Please design the lid for the left side of a swimming robot's soft silicone hull. Three a year.

Datum: snout, x aft, y up, z left from the mid-plane. The hull's rim lies at z=30; the finished flank lies at z=34. Ribs under the fin root also end at z=30: x=91–92.5, y=-16 to 4; x=91–150, y=-21 to -17.5; x=116.3–122.3, y=-50.5 to -39.5 and -31.5 to -21.

Hull profile (x,y,radius): 175.5,51,21; 71.5,55.5,15; 55.5,44,42; 41,22,6; 30.5,19,5; 25,3,15; 14.5,-7.5,21; -1,-13.5,6; -3,-26,4; 14.5,-34.5,63; 40,-44,126; 92.5,-55,105; 174.5,-55,105; 212.6,-48.8,4; 204.3,30.3,5; 191,43,31. A mouth notch, 4.8 high at x=-4, runs to a point at 2,-22.

Hold down through the open side (the motors' slots are as wide as the motors, and open aft; the Ø32 motor's is open above too):
- motor Ø32, axis y=-1, z=0, slot x=54–66
- motor Ø19, axis y=-35.5, z=0, slot x=62–86
- board edge at 183.8,3, z=12.5
- board back at z=26.1, x=97–165, y=-16–37

A fin root sinks 1.5 into the flank. Its foot, from 92,-3 turned 29.5° nose-up: -7,-18.5; 8,-25; 47,-25; 47,-8; 12,16; -7,16 (radii 2,4,2,2,4,2). It brings 0.1 N m.

Pass a Ø4 tube at 63,28 and Ø1.2 leads at 77,5 and 72,1. Salt water, 0.5 m deep.

The lid has to seal a soft hull and keep loose units in their nests, so I cast it in the hull's own kind of silicone, Shore 20A, and bond it on the rim and on the ribs under the fin's root, which back the wall there against the fin's 0.1 N m. It is a 4 mm slab with the hull's profile and a 3.5 mm rounded outer edge.

Two pads fill the motor slots with 0.5 mm play to the slots' walls and reach the motors' crowns at z=16 and 9.5. They also locate the lid down and forward while the adhesive sets; only the smaller one stops it upward, as the larger slot has no upper wall. Nothing stops it aft, where the slots are open, so its edge is lined up with the hull's and held there until the bond is firm. Three posts, 10 mm square, hold the boards: one ends on the board edge, and two, 42 mm apart, stand 3.9 mm tall on the large board's back.

The fin's seat is 1.5 mm deep with 0.15 mm play all round, which leaves 2.5 mm of wall under the foot. The tube hole is 4.3 mm, to leave room for adhesive. The lead holes are 1.2 mm and are bonded shut.

The part in CadQuery (millimetres):

```python
"""Flank cover. Bonded on the rim and on the ribs under the fin's root, once both pumps have run with their liquid in and no tube joint inside the hull weeps.
To renew a tube or pump, the elbow outside the flank is pulled off the fin's tube, the cover's bonds to hull and tube are slit,
the fin's leads are unplugged inside, and the cover is bonded on again."""

from math import cos, radians, sin, tan
import cadquery as cq

FLANK = 34
BODY_EDGE = 3.5
BELLY = -55
TAIL_ROOT, TAIL_RISE = (209, -14.5), 6
STERN_LOW, STERN_HIGH = -34.5, 45  # along the rear face, from the middle of the tail's root
FOREBODY = [(175.5, 51, 21), (71.5, 55.5, 15), (55.5, 44, 42), (41, 22, 6), (30.5, 19, 5), (25, 3, 15), (14.5, -7.5, 21), (-1, -13.5, 6),
            (-3, -26, 4), (14.5, -34.5, 63), (40, -44, 126), (92.5, BELLY, 105), (174.5, BELLY, 105)]
SHOULDER = (191, 43, 31)
MOUTH_Y, MOUTH_GAP, MOUTH_DEPTH = -22, 2.4, 4
ROOM_DEPTH = 30  # each way from the middle plane
HEAD_ROOM = [(53, 8, 2), (66, 8, 2), (66, -11, 2), (91, -11, 2), (91, 40.5, 2), (66.5, 40.5, 2), (66.5, 48, 2), (53, 32, 4)]
PUMP_BAY = [(86, -49, 2), (96, -50.5, 20), (174, -50.5, 20), (207, -44.5, 2), (205, -21, 2), (86, -21, 2)]
FLANK_LEADS = ((77, 5), (72, 1))  # red and dark lead to the pectoral fin
TENON, SEAT_PLAY = 1.5, 0.15  # what is bonded to the hull stands so deep in a seat
POST, PAD_PLAY = 10, 0.5  # the cover's posts and pads, which keep pumps and boards in their nests
TUBE = 4
PORT_BORE = TUBE + 0.3
LEAD = 1.2
PECTORAL_AT = (92, -3)
PECTORAL_DROOP = 29.5
ROOT_NOSE = 7
ROOT_END = 47
FOOT = [(-ROOT_NOSE, -18.5, 2), (8, -25, 4), (ROOT_END, -25, 2), (ROOT_END, -8, 2), (12, 16, 4), (-ROOT_NOSE, 16, 2)]
FIN_PUMP_AT = (54, -1)
FIN_MOTOR = 32
PECTORAL_TEE = (63, 28)
TAIL_PUMP_AT = (62, -35.5)
TAIL_MOTOR = 19
UNO, PCB = (68.6, 53.4), 1.6  # Arduino Uno R3
UNO_X = 165.5
UNO_Y = -16.2
UNO_SOCKET = 8.5
STACKER = 16  # the headers' height; the plugs and their leads lie between the switch board and the Uno
CONTROLLER = (42, 25, 6)
CONTROLLER_AT = (183, 3)


def outline(plane, corners):
    """The closed wire through corners (x, y, radius). Radii shrink where a side is too short for them."""
    count = len(corners)
    points = [cq.Vector(x, y) for x, y, _ in corners]
    sides = [points[(k + 1) % count] - points[k] for k in range(count)]
    ways = [side.normalized() for side in sides]
    legs = [r * tan(ways[k - 1].getAngle(ways[k]) / 2) for k, (_, _, r) in enumerate(corners)]
    room = [min(1, 0.97 * sides[k].Length / (legs[k] + legs[(k + 1) % count] or 1)) for k in range(count)]
    legs = [leg * min(room[k - 1], room[k]) for k, leg in enumerate(legs)]
    start = points[0] + ways[0] * legs[0]
    wire = cq.Workplane(plane).moveTo(start.x, start.y)
    for k in [*range(1, count), 0]:
        before = points[k] - ways[k - 1] * legs[k]
        after = points[k] + ways[k] * legs[k]
        wire = wire.lineTo(before.x, before.y)
        if legs[k]:
            wire = wire.tangentArcPoint((after.x, after.y), relative=False)
    return wire.close()


def block(x0, y0, x1, y1, z):
    """A pad or post from the cover's inner face down to z."""
    return (
        cq.Workplane("XY", origin=((x0 + x1) / 2, (y0 + y1) / 2, z))
        .rect(x1 - x0, y1 - y0)
        .extrude(ROOM_DEPTH - z)
        .edges("|Z")
        .fillet(2)
    )


UNO_BACK = STACKER + UNO_SOCKET + PCB
INNER_FACE = cq.Plane.XY(origin=(0, 0, ROOM_DEPTH))
ROOT_FRAME = cq.Plane.XY(origin=(*PECTORAL_AT, FLANK)).rotated((0, 0, -PECTORAL_DROOP))
THICKNESS = FLANK - ROOM_DEPTH

rise = radians(TAIL_RISE)
stern = [(TAIL_ROOT[0] - y * sin(rise), TAIL_ROOT[1] + y * cos(rise), r) for y, r in ((STERN_LOW, 4), (STERN_HIGH, 5))]
snout = FOREBODY[8][0] - 1
mouth = [(snout, MOUTH_Y - MOUTH_GAP, 0), (snout + MOUTH_DEPTH + 2, MOUTH_Y, 1), (snout, MOUTH_Y + MOUTH_GAP, 0)]

cover = (
    outline(INNER_FACE, [*FOREBODY, *stern, SHOULDER])
    .extrude(THICKNESS)
    .faces(">Z")
    .edges()
    .fillet(BODY_EDGE)
    .cut(outline(INNER_FACE, mouth).extrude(THICKNESS))
)

pads = [(FIN_PUMP_AT, HEAD_ROOM[1][0], FIN_MOTOR), (TAIL_PUMP_AT, PUMP_BAY[0][0], TAIL_MOTOR)]  # these fill the pumps' slots, and locate the cover except aft
for (x, y), end, d in pads:
    cover = cover.union(block(x + PAD_PLAY, y - d / 2 + PAD_PLAY, end, y + d / 2 - PAD_PLAY, d / 2))

posts = [(CONTROLLER_AT[0] + PCB / 2, CONTROLLER_AT[1], CONTROLLER[1] / 2), *((UNO_X - x, UNO_Y + UNO[1] / 2, UNO_BACK) for x in (12, 54))]
for x, y, z in posts:
    cover = cover.union(block(x - POST / 2, y - POST / 2, x + POST / 2, y + POST / 2, z))

root_seat = outline(ROOT_FRAME, FOOT).offset2D(SEAT_PLAY).extrude(-TENON)
port = cq.Workplane(INNER_FACE).pushPoints([PECTORAL_TEE]).circle(PORT_BORE / 2).extrude(THICKNESS)
leads = cq.Workplane(INNER_FACE).pushPoints(FLANK_LEADS).circle(LEAD / 2).extrude(THICKNESS)

result = cover.cut(root_seat).cut(port).cut(leads)
```
